A soldering machine must stop its drives when any of its two front panels or two rear doors is opened. Each has a plunger switch behind it, and this bracket holds that switch on the cabinet's frame.

- Frame: a horizontal steel tube, 40 mm square, above the switch. Its near face is 20.5 mm behind the closed panel's inner face at the front, and 18.5 mm behind the door's at the rear. One bracket must serve both.
- Switch: body 28 × 14 mm, 30 mm deep, with a collar of 32 × 18 mm in front. It is pushed in from the door's side, and its barbs catch behind sheet 2 mm thick.
- With the door shut, the collar's seat must be 18.5 mm from the door's inner face.
- The rear doors' folded edges reach 16.5 mm in from that face; stay behind them.
- Allow 50 N on the switch as it is pushed in.
- Indoors, inside the cabinet.
- 480 a year, four to a machine.

What matters is the distance from door to switch, on two frames that lie 2 mm differently.

An angle solves that. Its upper leg lies flat under the tube and reaches 34 mm back, so it can be welded on 2 mm further forward at the front and still overlap the tube by 32 mm. The other leg hangs down and is the switch's seat, 2 mm behind the rear doors' folded edges.

The sheet is 2 mm DC01 because the switch's barbs need that thickness. It is laser cut, folded once, welded to the frame and coated with it. The window is 28.2 × 14.2 mm, 0.1 mm clear of the body all round, and has almost 10 mm of metal at each side. That holds for bare metal only: a powder coat of 0.06 to 0.1 mm on each face would take most or all of that clearance, and make the sheet 2.12 to 2.2 mm thick where the barbs must catch. So before the frame is coated, a patch of heat-resistant tape, 34 × 20 mm, is stuck over the window on each face. The two patches keep the window's edges bare too, and reach 1 mm past the collar all round, so that it seats on bare metal. Once they are peeled off, the bare steel is wiped with oil against rust.

The window's middle is 22 mm below the tube, which leaves 13 mm between the body and the upper leg. Pushing the switch in bends the fold most: 50 × 21 / (48 × 2² / 6) = 33 MPa, which is low for this steel.

The part in build123d (millimetres):

```python
"""Switch bracket.

The origin is the middle of the window, on the seat's face toward the door. z points to the door, y up and x along the tube. UP and REAR below only name the z and y axes, not the bracket's way in the machine.
"""

import math
from build123d import *

TUBE = 40
PLATE_T = 2
DOOR_SWITCH = (28, 14, 30)
DOOR_SWITCH_DROP = 22
UP = (0, 0, 1)
RIGHT = (1, 0, 0)
REAR = (0, 1, 0)
CUT = Mode.SUBTRACT


def outline(*points):
    """A face through corners (a, b) or (a, b, radius)."""
    spots, ends, edges = [Vector(p[0], p[1]) for p in points], [], []
    for k, (p, spot) in enumerate(zip(points, spots)):
        back, on = (spots[k - 1] - spot).normalized(), (spots[(k + 1) % len(spots)] - spot).normalized()
        radius, half = p[2] if len(p) > 2 else 0, math.radians(back.get_angle(on)) / 2
        ends.append((spot + back * radius / math.tan(half), spot + on * radius / math.tan(half)))
        if radius:
            edges.append(Edge.make_three_point_arc(ends[k][0], spot + (back + on).normalized() * (radius / math.sin(half) - radius), ends[k][1]))
    edges += [Edge.make_line(a[1], b[0]) for a, b in zip(ends, ends[1:] + ends[:1]) if (a[1] - b[0]).length > 1e-6]
    return Face(Wire.combine(edges)[0])


def oblong(a0, a1, b0, b1, radius=0):
    return outline((a0, b0, radius), (a1, b0, radius), (a1, b1, radius), (a0, b1, radius))


def centred(w, h, radius=0):
    return oblong(-w / 2, w / 2, -h / 2, h / 2, radius)


def bent(t, *points, radius=None):
    """The section of folded sheet: points run along one face, the metal lies to their left, the inside radius is t unless it is given."""
    spots, inside = [Vector(p) for p in points], radius or t
    lefts = [(b - a).normalized().rotate(Axis.Z, 90) for a, b in zip(spots, spots[1:])]
    near, far = [], []
    for spot, before, after in zip(spots, lefts[:1] + lefts, lefts + lefts[-1:]):
        other, turn = spot + (before + after) * t / (1 + before.dot(after)), before.cross(after).Z
        radii = (0, 0) if abs(turn) < 1e-9 else (inside + t, inside) if turn > 0 else (inside, inside + t)
        near.append((spot.X, spot.Y, radii[0]))
        far.append((other.X, other.Y, radii[1]))
    return outline(*near, *far[::-1])


def prism(face, axis, start, end, mode=Mode.ADD):
    """Extrudes a face along an axis. The face is drawn in (y, z) for "x", (x, z) for "y" and (x, y) for "z"."""
    plane, way = {"x": (Plane.YZ, RIGHT), "y": (Plane.XZ, REAR), "z": (Plane.XY, UP)}[axis]
    extrude(face.moved(Location(Vector(way) * start) * plane.location), amount=end - start, dir=way, mode=mode)


wide, high, _ = DOOR_SWITCH
with BuildPart() as bracket:
    prism(bent(PLATE_T, (DOOR_SWITCH_DROP, 6 - TUBE), (DOOR_SWITCH_DROP, 0), (-high, 0)), "x", -wide / 2 - 10, wide / 2 + 10)
    prism(centred(wide + 0.2, high + 0.2), "z", -PLATE_T, 0, CUT)  # taped over on both faces, 34 x 20, before the frame is coated

result = bracket.part
```
